A drone's carbon booms are gripped at eight places, four under the wings and four at the motors. One lower clamp half must serve them all: 1,200 a year.

Datum: boom axis, z up.

- Boom 25 mm in diameter, wall 1.5 mm, with a 3.4 mm hole underneath at each clamp. The cap must lock into it, so the boom can neither turn nor slide.
- The upper half is 38 mm wide and 20 mm long. Its face is 0.4 mm above the axis.
- Two M3 screws from below at x ±15.8.
- Under the wing, keep within x ±21 and no more than 19 mm below the axis.
- Worst load at a motor: 90 N of thrust acts 58 mm from the clamp's far edge. With the cap's hold 10 mm from that edge, this pulls it with 520 N.
- Vibration and rain.

The boom must not crush or slip, and the screws sit close beside it, so I use 6061-T6, milled and anodised. Every face except the holes belongs to one constant section, which is milled standing. The inner corners have a radius of 3.1 mm for a 6 mm cutter.

The cap's face is 0.4 mm below the axis, which leaves a gap of 0.8 mm to the upper half. The screws therefore squeeze the tube before the halves can touch. The ears are 9.6 mm deep and the wall under the boom is 3 mm.

A 2.97 mm hole through that wall takes a pressed 3 x 5 mm pin, which stands 2 mm into the bore and enters the boom's hole. This is also the weakest section. With 520 N taken at mid-span between the screws, 4.1 N·m on 25.5 mm³ is about 160 MPa, below the alloy's yield of about 240 MPa.

As the halves never touch, all of the screws' own pull bends this section too, and by the same sum it yields at 775 N for the pair. So tighten each screw to only 0.2 N·m, with threadlocker. That gives about 330 N a screw, or 670 N for the pair: more than the 520 N, so the clamp stays shut, and about 210 MPa. The bore spreads the load, so the true stress is lower. A torque of 1 N·m, common for M3, would put over 3 kN on cap and boom.

The part in OpenSCAD (millimetres):

```openscad
// Clamp cap.

$fn = 96;

eps = 0.01;

M3_CLEAR = 3.4;
BOOM = [25, 22];
CLAMP_W = 38;
CLAMP_L = 20;
CLAMP_SPLIT = 0.4;
CLAMP_SCREW_X = 15.8;
CAP_R = 15.5;
CAP_EAR = 10;
CAP_FILLET = 3.1;
DOWEL_HOLE = 2.97;

module section() {
    difference() {
        // Round the inner corners where the ears meet the barrel
        offset(r = -CAP_FILLET) offset(delta = CAP_FILLET) {
            circle(r = CAP_R);
            square([CLAMP_W, 2 * CAP_EAR], center = true);
        }
        translate([-CLAMP_W, -CLAMP_SPLIT])
            square([2 * CLAMP_W, 2 * CAP_R]);
        circle(d = BOOM[0]);
    }
}

difference() {
    rotate([90, 0, 0])
        linear_extrude(height = CLAMP_L, center = true)
            section();

    // Clamp screws
    for (way = [-1, 1])
        translate([way * CLAMP_SCREW_X, 0, -CAP_EAR - 1])
            cylinder(d = M3_CLEAR, h = CAP_EAR + 1 + eps);

    // Dowel
    translate([0, 0, -CAP_EAR - 1 - 10])
        cylinder(d = DOWEL_HOLE, h = 10);
}
```
